Design the right-hand landing skid with its two legs for a crop-spraying drone of 98 kg at take-off.

Datum: the ground under the middle of the aircraft, x right, y forward, z up. Two cast sockets, bored 28.1 mm, take round tube of 28 mm, 25 mm deep. The tube ends lie at (158, −347, 529) and (161, 190, 499). The legs leave the sockets 6.6° outward, and 16° rearward and forward. A level 6 mm pin crosses each end, square to the leg, 13 mm in. At z = 203 a clamp grips each leg, with an M4 bolt running fore and aft, square to the leg.

With arms folded and the battery out, the centre of mass can lie anywhere from y = −365 to +256, and the aircraft must not tip. Each leg carries 240 N standing and twice that at touchdown, with the ground bearing at the skid's ends. Mud, spray and daily washing. 30,000 a year.

One bent tube makes both legs and the skid, with no joint near the mud.

The tipping limit sets the shape. Legs that kept their 16° would end the flat skid at y = +237, short of +256. So each leg has a knee at z = 280 and runs on at 33°, and the skid bears from −463 to +298. The whole hoop lies in one plane, which keeps the bending simple.

All bends have a 70 mm radius on the centre line. The outside stretches by 14/70 = 20 %, near the limit of 6061 in the T4 temper and too much for T6.

The wall is 1.5 mm. At touchdown 480 N acts 110 mm behind and 57 mm outside the rear socket's mouth, a lever of 124 mm: 59 N·m over 785 mm³ is 76 MPa, below T4's yield of about 110. The pin holes lie near the tube's sides, where this bending stress is small. Powder coating keeps the spray off the outside. The last 25 mm at each end, with the pin holes, is masked: a coat of 0.07 mm would make the tube 28.14 mm, too thick for the sockets' 28.1 mm.

Wash water creeps in past the clamps' bolts, 4 mm in holes of 4.5 mm, and without a drain it would stay in the skid, which is bare inside. A 5 mm hole through the skid's underside at y = −83, midway along, lets it out, well away from the ends where the ground bears. It is drilled before the powder coating, which then covers its edge too. The daily wash must keep it clear of mud.

The part in build123d (millimetres):

```python
"""Right hoop."""

import math
from build123d import *

CUT = Mode.SUBTRACT
UP = (0, 0, 1)
SIDES = (1, -1)
CLEAR = {3: 3.4, 4: 4.5, 5: 5.5, 6: 6.6, 8: 8.5}  # clearance holes
PIN_HOLE = 6.1
BEAM_X = 160
BEAM_Z = (515, 570)
REAR_Z = (541, 630)
DECK = 3.5
REAR_LEG_Y = -343
FRONT_LEG_Y = 186
LEG_D = 28
LEG_WALL = 1.5
LEG_SPLAY = 6.6
LEG_LEAN = 16
LEG_BEND = 70
LEG_SEAT = 13
LEG_PIN_Z = 26
KNEE_Z, SHIN_LEAN = 280, 33  # the legs flare fore and aft, so that the skids reach past the centre of mass whichever arms are folded
BAR_Z = 203
SKID_DRAIN_D = 5


def slope(angle):
    return math.tan(math.radians(angle))


def each_side(value, points):
    return value if isinstance(value, list) else [value] * len(points)


def corners(points, radius=0, inset=0):
    """The corners (x, y[, radius]) of an outline whose sides are drawn in by inset: start, middle, end and signed radius of each rounding."""
    spots, insets, out = [Vector(*p[:2]) for p in points], each_side(inset, points), []
    hand = math.copysign(1, sum(a.cross(b).Z for a, b in zip(spots, spots[1:] + spots[:1])))
    for k, spot in enumerate(spots):
        a, b = (spot - spots[k - 1]).normalized(), (spots[(k + 1) % len(spots)] - spot).normalized()
        turn, r = a.cross(b).Z, points[k][2] if len(points[k]) > 2 else radius
        spot = spot + (b * insets[k - 1] - a * insets[k]) * (hand / turn)
        r = r and max(r - math.copysign(1, turn * hand) * min(insets), r / 3)
        half = math.acos(a.dot(b)) / 2
        out.append((spot - a * (r * math.tan(half)), spot + (b - a).normalized() * (r / math.cos(half) - r), spot + b * (r * math.tan(half)), math.copysign(r, turn)))
    return out


def sketch(points, radius=0, inset=0, plane=Plane.XY):
    """A face of straight sides and rounded corners."""
    bends = corners(points, radius, inset)
    edges = []
    for (start, middle, end, r), following in zip(bends, bends[1:] + bends[:1]):
        edges += [Edge.make_three_point_arc(start, middle, end)] if r else []
        edges.append(Edge.make_line(end, following[0]))
    return plane * Face(Wire(edges))


def turned(profile, at=(0, 0), plane=Plane.XY, mode=Mode.ADD, arc=360):
    """Revolves a profile of (radius, z[, rounding]) about the plane's normal through at."""
    origin = plane.from_local_coords((*at, 0))
    return revolve(sketch(profile, plane=Plane(origin, plane.x_dir, -plane.y_dir)), Axis(origin, plane.z_dir), arc, mode=mode)


def bosses(spots, d, z0, z1, draft=0, plane=Plane.XY, mode=Mode.ADD):
    """Round bosses from z0, d across where they end at z1."""
    boss = turned([(0, z0), (d / 2 + slope(draft) * abs(z1 - z0), z0), (d / 2, z1), (0, z1)], mode=Mode.PRIVATE)
    add([plane * Pos(*spot) * boss for spot in spots], mode=mode)


def holes(spots, d, z0, z1, draft=0, plane=Plane.XY):
    """Holes from their mouth at z0, d across at z1."""
    bosses(spots, d, z0, z1, draft, plane, CUT)


MIDDLE = [(0, 0)]


def point(place, x=0, y=0, z=0):
    return (place * Pos(x, y, z)).position


def way(place, x=0, y=0, z=0):
    return (point(place, x, y, z) - place.position).normalized()


class Leg:
    """One leg of a landing hoop: its top and its knee, the way up to each, its socket and its tee."""

    def __init__(self, side, end):
        y, z = (FRONT_LEG_Y, BEAM_Z[0] - DECK) if end > 0 else (REAR_LEG_Y, REAR_Z[0])
        self.top = Vector(side * (BEAM_X - slope(LEG_SPLAY) * (z - BEAM_Z[0] + DECK)), y, z)
        self.up, self.shin = (way(Rot(0, -side * LEG_SPLAY, 0) * Rot(end * lean, 0, 0), z=1) for lean in (LEG_LEAN, SHIN_LEAN))
        self.knee = self.top + self.up * ((KNEE_Z - z) / self.up.Z)
        self.socket = Plane(self.top, Vector(UP).cross(self.up), self.up).location
        inward = Vector(-side, 0, 0) + self.shin * (side * self.shin.X)
        self.tee = Plane(self.at(BAR_Z), inward, inward.cross(self.shin)).location

    def at(self, z):
        return self.knee + self.shin * ((z - KNEE_Z) / self.shin.Z)


LEGS = [Leg(side, end) for side in SIDES for end in (-1, 1)]


def hoop_path(side):
    """Ends and corners of a hoop's centre line."""
    rear, front = LEGS[1 - side], LEGS[2 - side]
    return [rear.top - rear.up * LEG_SEAT, rear.knee, rear.at(LEG_D / 2), front.at(LEG_D / 2), front.knee, front.top - front.up * LEG_SEAT]


side = 1

path = hoop_path(side)
with BuildPart() as piece:
    with BuildLine() as line:
        FilletPolyline(*path, radius=LEG_BEND)
    with BuildSketch(Plane(path[0], z_dir=path[1] - path[0])):
        Circle(LEG_D / 2)
        Circle(LEG_D / 2 - LEG_WALL, mode=CUT)
    sweep(path=line.line)
    for leg in LEGS[1 - side:3 - side]:
        holes([(0, -LEG_PIN_Z)], PIN_HOLE, -LEG_D, LEG_D, plane=Plane(leg.socket * Plane.YZ.location))
        holes(MIDDLE, CLEAR[4], -LEG_D, LEG_D, plane=Plane(leg.tee))
    skid = (path[2] + path[3]) * 0.5
    holes([(skid.X, skid.Y)], SKID_DRAIN_D, -1, LEG_D / 2)  # drains the skid through its underside

result = piece.part
```
